Crews release a drone's folding arm by pulling up a sprung plunger with gloved fingers, and this part is what they grip. Heights are from the flat top of the arm's joint, on the plunger's axis. The plunger's stem is 3.02 mm in diameter and ends at 12 mm. Around it stands a fixed sleeve, 8 mm outside, whose top is at 8 mm. At rest the part must stop the plunger by landing on that sleeve; it then travels 4.5 mm upwards. The spring pulls it down with 2 N at rest and 5 N when lifted, and it snaps shut each time an arm is raised. It lives outdoors in spray drift. The yearly need is 800.

The knob is a small cap, turned from 6061 bar in line with its bore. A 3 mm hole through the top 4 mm presses onto the 3.02 mm stem, which has to hold the spring's 5 N, the snap and any harder pull once the plunger meets its upper stop.

Below that, an 8.3 mm bore drops over the 8 mm sleeve with 0.15 mm of room on each side. The step between the two bores lies at 8 mm and lands on the sleeve's top, so the knob itself sets how far the plunger reaches. Its foot ends 1 mm above the joint, which keeps the sleeve as the only stop.

The outside is 12 mm across and 11 mm tall, enough for two gloved fingers, and leaves a 1.85 mm wall round the sleeve. The top edge has a 0.8 mm chamfer.

The part in CadQuery (millimetres):

```python
"""Lock knob."""

import cadquery as cq

LOCK_KNOB = 12
LOCK_KNOB_Z = (1, 12)
LOCK_STEM = 3
SLEEVE_D = 8
SLEEVE_PLAY = 0.3
SLEEVE_TOP = 8

(foot, top), bore = LOCK_KNOB_Z, SLEEVE_D + SLEEVE_PLAY
knob = (
    cq.Workplane("XY", origin=(0, 0, foot))
    .circle(LOCK_KNOB / 2)
    .extrude(top - foot)
    .faces("<Z").edges().chamfer(0.3)
    .faces(">Z").edges().chamfer(0.8)
    .faces("<Z").workplane(origin=(0, 0, foot))
    .cboreHole(LOCK_STEM, bore, SLEEVE_TOP - foot)
)

result = knob
```
